The lower electrode of a spot-welding gun stands upright in a holder, which is clamped in the gun's arm. We need the holder.

Datum is the arm's front face, on the axis of its socket. The socket is 30 mm across and 55 mm deep. From the left, a 6 mm dowel enters it 46 mm behind the face and reaches 8 mm into your part. The electrode's axis is 87 mm in front. Its shank has a 1:10 taper, 19 mm across at the mouth and 25 mm long, and the mouth faces up, 18 mm above the datum.

Cooling water at 4 bar comes through an M6 elbow, 13.6 mm across, and must reach the shank's hollow foot from below. The electrode presses down with 4 kN, 5.6 at worst, and 3.5 kA passes through. Make 1,000 a year.

Current and cooling call for copper, and the bending calls for its hardened chromium-zirconium grade. At the arm's face 4 kN × 87 mm gives 132 MPa in a 30 mm stem, and 5.6 kN gives about 185, where this grade yields near 350.

I saw the blank from 36 mm square bar and turn the stem to 29.96 mm. The head stays square. It puts the taper's mouth 18 mm above the axis, leaves 8.5 mm of copper to the left and right of the mouth and 5.5 mm in front, and offers the water elbow a flat face.

The tapered socket is 27 mm deep, so the shank wedges before it bottoms. Below it a 14 mm chamber collects the water, fed by the M6 port from the side, over a 4 mm floor.

A blind hole in the stem takes the dowel, which keeps the electrode upright. The stem is silvered where the arm grips it.

The model, in FreeCAD:

```python
"""Lower holder. The origin is the datum; z runs forward out of the arm, y up and x to the left."""

import FreeCAD as App
import Part
from FreeCAD import Vector

SLIP = 0.04  # comes off a spigot
DOWEL_FREE = 0.03
LOWER_HOLDER = (1116, -165)
HOLDER_D = 30
HOLDER_DEPTH = 55
CLOCK_PIN, SMALL_DOWEL = 46, (6, 16)  # a dowel this far inside each clamp keeps the caps in line; its M4 thread draws it out
ELECTRODE_X = 1203
FITTING = 6
HOLDER_HEAD, HEAD_START = 36, 23  # the lower holder's square head, and its distance from the arm
SHANK_TAPER = (19, 25)
SOCKET_DEPTH = 27
LOWER_PORT = -10.5
X, Y = Vector(1, 0, 0), Vector(0, 1, 0)


def pilot_drill(d):
    return round(d, 1) - (0.5 if d > 13 else 0.2)


def taper(height):
    """A shank's diameter at that height above the mouth of its socket."""
    return SHANK_TAPER[0] + height / 10


reach, half = ELECTRODE_X - LOWER_HOLDER[0], HOLDER_HEAD / 2

# Round shank, chamfered at its end, and square head
shank = Part.makeCylinder((HOLDER_D - SLIP) / 2, HOLDER_DEPTH + reach, Vector(0, 0, -HOLDER_DEPTH))
shank = shank.makeChamfer(0.5, [e for e in shank.Edges if abs(e.CenterOfMass.z + HOLDER_DEPTH) < 0.01])
head = Part.makeBox(HOLDER_HEAD, HOLDER_HEAD, reach + 15 - HEAD_START, Vector(-half, -half, HEAD_START))
holder = shank.fuse(head).removeSplitter()

# Blind reamed dowel hole; the drill goes 2 deeper than the reamer
d = SMALL_DOWEL[0] + DOWEL_FREE
r = pilot_drill(d) / 2
floor = HOLDER_D / 2 - 9
dowel_hole = [
    Part.makeCylinder(d / 2, 9, Vector(floor, 0, -CLOCK_PIN), X),
    Part.makeCylinder(r, 2, Vector(floor - 2, 0, -CLOCK_PIN), X),
    Part.makeCone(r, 0, 0.6 * r, Vector(floor - 2, 0, -CLOCK_PIN), -X),
]

# Taper socket with a lead-in, and the bore below it
socket = [
    Part.makeCone(taper(-SOCKET_DEPTH) / 2, taper(-0.5) / 2, SOCKET_DEPTH - 0.5, Vector(0, half - SOCKET_DEPTH, reach), Y),
    Part.makeCone(taper(-0.5) / 2, taper(0) / 2 + 0.5, 0.5, Vector(0, half - 0.5, reach), Y),
]
bore = Part.makeCylinder(7, half - LOWER_PORT + 3.5, Vector(0, LOWER_PORT - 3.5, reach), Y)

# Threaded port, opening into the bore
port = Part.makeCylinder(FITTING / 2, half - 4.5, Vector(4.5, LOWER_PORT, reach), X)

for tool in dowel_hole + socket + [bore, port]:
    holder = holder.cut(tool)

result = holder.removeSplitter()
Part.show(result)
```
